Needed: the outward half of a toy robot's right hand, which grips a pistol with a lamp in it. Measure from the elbow's axis in the arm's middle plane, forearm pointing forward.

Neighbours:
- forearm: an end wall from 41.4 to 44 mm ahead, with an opening 6.6 mm deep on this side and from 8.1 below to 6.1 above the axis
- pistol grip: from 53.5 to 66.5 mm ahead, 4.6 mm deep on this side, from 3 mm below the axis upward and out of the hand. It has a 4.2 mm hole, 60 ahead and 2 above, through a 1.4 mm wall
- two 0.9 mm wires, from the forearm to the underside of the grip, 58 mm ahead
- the hand's other half, on the middle plane

Duty: the pistol weighs 15 g and must not twist or pull out. A child pulls 20 N at the fist. The back of the hand is in full view and gold.

Quantity: 100,000 a year.

The hand must hold the grip and still leave a way for wires, so its palm, neck and fingers are a hollow shell with 1.6 mm walls. ABS is moulded, painted gold and glued to its mate and to the pistol.

The grip drops into a mouth with 0.1 mm of play. The mouth's flanks lean 3°, since the mould shuts on them. A 4 mm peg then enters the grip's hole by 2 mm. With the mouth round the grip and the peg through its wall, the pistol cannot lift or twist while the glue sets. The peg has a 2.5 mm core hole, which keeps a sink mark off the back of the hand. It runs to 12.4 mm from the middle plane and leaves 1.6 to 2.2 mm under the finger and rib outside; a hole that ended at 10 mm would leave 4 to 4.6 mm of solid plastic there. The peg's foot is 4.2 mm across, so its wall is 1 mm thick at the root, two thirds of the hand's. A 5.6 mm foot round a 2 mm hole would be 2 mm thick there, and sink too. So slim a foot is no wider than the grip's hole, so the grip bears on a 0.8 mm fin that stands out above and below it.

At the wrist a flat-sided neck passes the forearm's wall, with a flange 2 mm larger behind it. Neck and palm are open to each other, and the wires run through them under the grip.

Four fingers curl round the front, 7.3 mm apart. Each has a room of its own, open to the palm's, which leaves 1.6 mm of wall, and up to 2.3 mm in the creases between them. With the palm's room alone, whose corners are rounder, they would be up to 3.6 mm thick at the front and about 4.8 mm at the top corner, and would sink in full view. Three ribs, 1.6 mm proud, mark the back of the hand. A groove behind each leaves 1.6 mm there too, where the plastic would otherwise be up to 3.2 mm thick.

The model, in FreeCAD:

```python
"""Right fist outer."""

import math
import FreeCAD as App
import Part
from FreeCAD import Vector

WALL = 1.6
DRAFT, PIN_DRAFT, SHUT_OFF = 1.2, 0.6, 3  # degrees on walls; on bosses and ribs; on edges along which the mould's halves shut
PLAY = 0.1  # a side, between pieces that nest
SIDE = App.Placement(Vector(0, 0, 0), App.Rotation(Vector(1, 1, 1), 120))  # x, y, z of a profile become y, z, x


def tan(angle):
    return math.tan(math.radians(angle))


def rect(u0, u1, v0, v1, radius=0):
    return [(u0, v0, radius), (u1, v0, radius), (u1, v1, radius), (u0, v1, radius)]


def outline(points, inset=0.0, height=0.0):
    """A closed wire through counterclockwise corners (u, v, radius), moved in by inset."""
    spots = [Vector(u, v, height) for u, v, _ in points]
    corners = []
    for k, (spot, point) in enumerate(zip(spots, points)):
        come = (spot - spots[k - 1]).normalize()
        go = (spots[(k + 1) % len(spots)] - spot).normalize()
        inward = Vector(-come.y - go.y, come.x + go.x, 0)
        tip = spot + inward * (inset / (1 + come.dot(go)))
        if not point[2]:
            corners.append((tip,))
            continue
        radius = max(point[2] - inset, 0.2)
        half = math.acos(come.dot(go)) / 2
        leg = radius * math.tan(half)
        middle = tip + (go - come).normalize() * (radius * (1 / math.cos(half) - 1))
        corners.append((tip - come * leg, middle, tip + go * leg))
    edges = []
    for corner, following in zip(corners, corners[1:] + corners[:1]):
        if len(corner) == 3:
            edges.append(Part.Arc(*corner).toShape())
        edges.append(Part.LineSegment(corner[-1], following[0]).toShape())
    return Part.Wire(edges)


def pad(points, base, top, edge=0.0, inset=0.0, draft=DRAFT):
    """An outline drawn from base to top with draft, its far edge rounded."""
    wires = [outline(points, inset + abs(h - base) * tan(draft), h) for h in (base, top)]
    solid = Part.makeLoft(wires, True, True)
    if edge > 0.05:
        solid = solid.makeFillet(edge, [e for e in solid.Edges if abs(e.CenterOfMass.z - top) < 1e-4])
    solid.Placement = SIDE
    return solid


def flared(points, base, top, edge=0.0, inset=0.0):
    """An opening in a half shell's rim: it clears a pad of that outline, and its flanks lean enough for the mould's halves to shut on them."""
    return pad(points, base, top, edge, inset - abs(top - base) * (tan(SHUT_OFF) - tan(DRAFT)), SHUT_OFF)


def shell_pad(points, high, edge, inset=0.0, draft=DRAFT):
    """A half shell's outside; with inset, its room, which runs out past the parting."""
    base = -1 if inset > 0 else 0
    return pad(points, base, high - inset, max(edge - inset, 0), inset, draft)


def post(at, d, base, top, draft=PIN_DRAFT):
    """A round boss or core pin, d across at base and narrowing toward top."""
    high = abs(top - base)
    solid = Part.makeCone(d / 2, d / 2 - high * tan(draft), high, Vector(at[0], at[1], base), Vector(0, 0, math.copysign(1, top - base)))
    solid.Placement = SIDE
    return solid


PEG = 4
PEG_FOOT = 4.2  # slim, so that it leaves no sink mark outside
PEG_CORE = 2.5
PEG_FIN = (0.8, 6)  # thick, high


def peg_foot(at, face, reach):
    """The foot of a peg: from the face of the piece that it holds out to the wall."""
    return post(at, PEG_FOOT, face + PLAY, reach, -PIN_DRAFT)


def peg_fin(at, face, reach):
    """A fin that stands out above and below a peg's foot; the piece that the peg holds bears on it."""
    (y, z), (thick, high) = at, PEG_FIN
    return pad(rect(y - thick / 2, y + thick / 2, z - high / 2, z + high / 2), face + PLAY, reach, draft=-PIN_DRAFT)


def peg(at, face):
    return post(at, PEG, face + 0.5, face - WALL - 0.4)


def peg_core(at, face, end):
    return post(at, PEG_CORE, face - WALL - 1, end)


WRIST_Y = -44
WRIST, WRIST_WALL = rect(-6.5, 6.5, -8, 6), 2.6  # x, z of the fist's neck, and the wall that holds it
PALM, PALM_HALF = rect(-71.8, WRIST_Y - PLAY, -16.6, 11.8, 8.4), 13
FINGER_TOP, FINGER_PITCH, FINGER_TIP, FINGER_SETBACKS = 12.2, 7.3, -73.8, (1.6, 0, 0.4, 2)
HAND_RIBS = (-7.5, -2, 3.5)
GRIP, GRIP_HALF, GRIP_PEG = rect(-66.5, -53.5, -3, 22, 1.8), 4.6, (-60, 2)  # inside the fist


def fist_bodies(inset=0.0):
    """Palm and wrist."""
    wrist = shell_pad(rect(WRIST_Y - 4, WRIST_Y + WRIST_WALL + 2.8 + 2 * inset, WRIST[0][1], WRIST[2][1]), WRIST[1][0], 0, inset,
                      draft=SHUT_OFF)
    return [shell_pad(PALM, PALM_HALF, 7.6, inset), wrist]


def fist_mouth():
    """The right fist takes the pistol's grip."""
    return flared(GRIP, -0.5, GRIP_HALF + PLAY, 1, -PLAY)


def fingers(inset=0.0):
    """Four curled fingers, one above the other; with inset, their rooms."""
    points = [(-8, FINGER_TIP - 0.3, 3.6), (PALM_HALF + 1, FINGER_TIP + 0.6, 9.5), (PALM_HALF + 1, -55, 3.6), (-8, -55, 3.6)]
    low, high = inset - FINGER_PITCH - 0.9, 0.9 - inset
    finger = Part.Face(outline(points, inset, low)).extrude(Vector(0, 0, high - low))
    level = [e for e in finger.Edges if abs(e.Vertexes[0].Z - e.Vertexes[-1].Z) < 1e-4]
    finger = finger.makeFillet(3.4 - inset, level)
    stack = [finger.translated(Vector(0, back, FINGER_TOP - k * FINGER_PITCH)) for k, back in enumerate(FINGER_SETBACKS)]
    bounds = pad(rect(-80, -50, FINGER_TOP - 4 * FINGER_PITCH, FINGER_TOP), -1 if inset > 0 else 0, 20, inset=inset, draft=3)
    return stack[0].multiFuse(stack[1:]).common(bounds)


def fist_half():
    inner = [peg_foot(GRIP_PEG, GRIP_HALF, 18), peg_fin(GRIP_PEG, GRIP_HALF, 18)]
    palm, wrist = fist_bodies()
    fist = palm.fuse(wrist).fuse(fingers())
    fist = fist.fuse(pad(rect(WRIST_Y + WRIST_WALL + 0.3, WRIST_Y + WRIST_WALL + 3, WRIST[0][1] - 2, WRIST[2][1] + 2), 0, WRIST[1][0] + 2,
                         draft=PIN_DRAFT))
    fist = fist.multiFuse([pad(rect(-64, -50, z - 2, z + 2, 1.8), PALM_HALF - 2.2, PALM_HALF + 1.6, 1) for z in HAND_RIBS])
    # Grooves behind the ribs keep them from sinking.
    grooves = [pad(rect(-62.6, -51.4, z - 0.65, z + 0.65, 0.5), 5, PALM_HALF + 1.6 - WALL, draft=PIN_DRAFT) for z in HAND_RIBS]
    palm_room, wrist_room = fist_bodies(WALL)
    rooms = palm_room.multiFuse([wrist_room, *fingers(WALL).Solids, *grooves])
    fist = fist.cut(rooms.cut(inner))
    fist = fist.cut(fist_mouth())
    fist = fist.fuse(peg(GRIP_PEG, GRIP_HALF))
    return fist.cut(peg_core(GRIP_PEG, GRIP_HALF, PALM_HALF + 1 - WALL))  # as deep as the finger's room


result = fist_half().mirror(Vector(0, 0, 0), Vector(1, 0, 0))
Part.show(result)
```
